Six rods move a small robot's head, and this part joins their upper ball joints to the head shell. From the centre of the six balls, each ball lies 29.2 mm out and 7 mm to one side of directions at 60°, 180° and 300° from the front; its collar ends 24.2 mm out, where a radial 2.5 mm tapping screw goes 7 mm further in, and the rods lean in from below and outside with about 13 N each at mid-stroke when their drives stall. The head's pads lie 9.5 mm above the centre, with recesses 5.4 mm across and 1.2 mm deep at radius 17 mm (120° and 240°) and 16 mm (front) for 2.5 mm screws from above, and it weighs 350 g with a hat; plugs of up to 13 x 9 mm and then an 8.2 mm lead bundle, to be gripped here, pass up through the middle, and the yearly need is 10,000.

Ball screws enter from the sides and head screws from above, so the part is an open tray, 12.9 mm high with 2 mm walls. Its three main faces stand where the collars end.

Polycarbonate is tough enough for screws that are worked in every gesture. Behind each face, blocks on the floor give the ball screws their thread. These holes point in three directions across the mould's pull, so they are drilled in a jig afterwards. That avoids three slides and sets the six balls from one fixture. All pilots are 2.15 mm, so the plastic doesn't crack.

Three posts rise 1.2 mm above the rim as spigots that locate the head. The front one stands 1 mm further in, so the head fits only one way.

The floor has a 14 x 10 mm window for the plugs, and a slit sleeve beside it for a cable tie. The window's corners have a radius of only 1 mm, which a square-cornered plug of 13 x 9 mm clears by 0.3 mm; it would foul 3 mm corners by 0.5 mm each. A 0.9 mm chamfer underneath gives the rods room at full tilt.

CAD program (CadQuery, mm):

```python
"""Neck platform."""

import math
import cadquery as cq

DRAFT = 0.6
RIB = 1.6
SMALL, MEDIUM, LARGE = 2, 2.5, 2.9  # tapping screws
PC_PILOT = {MEDIUM: 2.15, LARGE: 2.5}  # wider in polycarbonate, which cracks round a tight screw
BOSS = {SMALL: 4.2, MEDIUM: 5.2, LARGE: 6.0}
LEAD_IN = 0.3
NECK_BORE = 8.2
SLEEVE_WALL = 1.1
SLEEVE_SLIT = 2.4
SLEEVE_H = 7.5
PAIRS = (60, 180, 300)
BALL_LONG = 5
TOP_R, TOP_OFFSET = 29.2, 7
PLATFORM_UNDER, PLATFORM_TOP, PLATFORM_FACE, PLATFORM_WALL = -3.4, 9.5, 23, 2
PLATFORM_WINDOW = (14, 10)
BUNDLE_Y = 4.5
TOP_PILOT = 9
NECK_CIRCLES, NECK_SPIGOT = (17, 17, 16), 1.2  # three spigots enter the head; the front one stands further in, so the head fits one way only


def lean(root, tip):
    """What the draft takes off a side between two heights."""
    return abs(tip - root) * math.tan(math.radians(DRAFT))


def facing(body, angle):
    """Turns a body so that its x points so many degrees from the front, which is -y, toward +x."""
    return body.rotate((0, 0, 0), (0, 0, 1), angle - 90)


def cone(r0, r1, z0, z1):
    return cq.Workplane(obj=cq.Solid.makeCone(r0, r1, abs(z1 - z0), cq.Vector(0, 0, z0), cq.Vector(0, 0, z1 - z0)))


def peg(d, root, tip):
    """A boss or core pin: d across at its tip, growing toward its root."""
    return cone(d / 2 + lean(root, tip), d / 2, root, tip)


def lead_in(d, mouth, end):
    """A chamfer at the mouth of a hole."""
    return cone(d / 2 + LEAD_IN, d / 2 - LEAD_IN, mouth, mouth + math.copysign(2 * LEAD_IN, end - mouth))


def pilot(d, mouth, end):
    """A drafted hole with a lead-in, d across half way down."""
    return peg(d - lean(mouth, end), mouth, end).union(lead_in(d, mouth, end))


def blade(x0, x1, y0, y1, root, tip):
    """A rib, wall or pocket: these sizes at its tip, growing toward its root."""
    grow = lean(root, tip)
    return (
        cq.Workplane("XY", origin=((x0 + x1) / 2, (y0 + y1) / 2, root))
        .rect(x1 - x0 + 2 * grow, y1 - y0 + 2 * grow)
        .extrude(tip - root, taper=DRAFT)
    )


def sleeve_way(bore, under, tip):
    """The bore of a sleeve, and its slit toward -x."""
    slit = blade(-bore / 2 - SLEEVE_WALL - 3, 0, -SLEEVE_SLIT / 2, SLEEVE_SLIT / 2, under, tip)
    return peg(bore, under, tip).union(slit)


def bundle(body):
    """Places a body where the leads pass."""
    return facing(body, 180).translate((0, BUNDLE_Y, 0))


BUNDLE_TOP = PLATFORM_UNDER + PLATFORM_WALL + SLEEVE_H


def platform_outline(inset=0):
    face = TOP_R - BALL_LONG - lean(0, PLATFORM_UNDER) + lean(PLATFORM_UNDER, PLATFORM_TOP) - inset
    half = PLATFORM_FACE / 2 - inset * math.tan(math.radians(30))
    points = []
    for a in PAIRS:
        c, s = math.cos(math.radians(a - 90)), math.sin(math.radians(a - 90))
        points += [(face * c - side * half * s, face * s + side * half * c) for side in (-1, 1)]
    return points + points[:1]


def platform_moulding():
    """The origin is the middle of the six ball centres."""
    floor, face = PLATFORM_UNDER + PLATFORM_WALL, TOP_R - BALL_LONG
    outer = cq.Sketch().polygon(platform_outline()).vertices().fillet(3)
    inner = cq.Sketch().polygon(platform_outline(PLATFORM_WALL)).vertices().fillet(1)
    top = cq.Workplane("XY", origin=(0, 0, PLATFORM_TOP))
    platform = (
        top.placeSketch(outer)
        .extrude(PLATFORM_UNDER - PLATFORM_TOP, taper=DRAFT)
        .faces("<Z")
        .edges()
        .chamfer(0.9)  # room for the rods at full tilt
    )
    platform = platform.cut(top.placeSketch(inner).extrude(floor - PLATFORM_TOP, taper=DRAFT, combine=False))

    boss = blade(face - TOP_PILOT - 1, face - 1, -BOSS[MEDIUM] / 2 + 0.1, BOSS[MEDIUM] / 2 - 0.1, floor, BOSS[MEDIUM] / 2)
    for a in PAIRS:
        for side in (-1, 1):
            platform = platform.union(facing(boss.translate((0, side * TOP_OFFSET, 0)), a))

    post = peg(BOSS[MEDIUM], floor, PLATFORM_TOP + NECK_SPIGOT).union(
        blade(0, 4.6, -RIB / 2, RIB / 2, floor, PLATFORM_TOP - 1)
    )
    hole = pilot(PC_PILOT[MEDIUM], PLATFORM_TOP + NECK_SPIGOT, floor + 0.5)
    for r, a in zip(NECK_CIRCLES, PAIRS):
        platform = platform.union(facing(post.translate((r, 0, 0)), a + 60))
        platform = platform.cut(facing(hole.translate((r, 0, 0)), a + 60))

    # the plugs pass here
    window_y = BUNDLE_Y - NECK_BORE / 2 - SLEEVE_WALL - 0.4 - PLATFORM_WINDOW[1] / 2
    window = (
        cq.Workplane("XY", origin=(0, window_y, PLATFORM_UNDER))
        .rect(*PLATFORM_WINDOW)
        .extrude(PLATFORM_WALL)
        .edges("|Z")
        .fillet(1)  # wider corners would stop a square plug
    )
    platform = platform.cut(window)

    # leads are pressed in through the sleeve's slit, and a cable tie draws it shut on them
    platform = platform.union(bundle(peg(NECK_BORE + 2 * SLEEVE_WALL, PLATFORM_UNDER, BUNDLE_TOP)))
    return platform.cut(bundle(sleeve_way(NECK_BORE, PLATFORM_UNDER, BUNDLE_TOP)))


platform = platform_moulding()
for a in PAIRS:
    top_pilots = (
        cq.Workplane("YZ", origin=(TOP_R - BALL_LONG - TOP_PILOT - 2, 0, 0))
        .pushPoints([(-TOP_OFFSET, 0), (TOP_OFFSET, 0)])
        .circle(PC_PILOT[MEDIUM] / 2)
        .extrude(TOP_PILOT + 3)
    )
    platform = platform.cut(facing(top_pilots, a))

result = platform
```
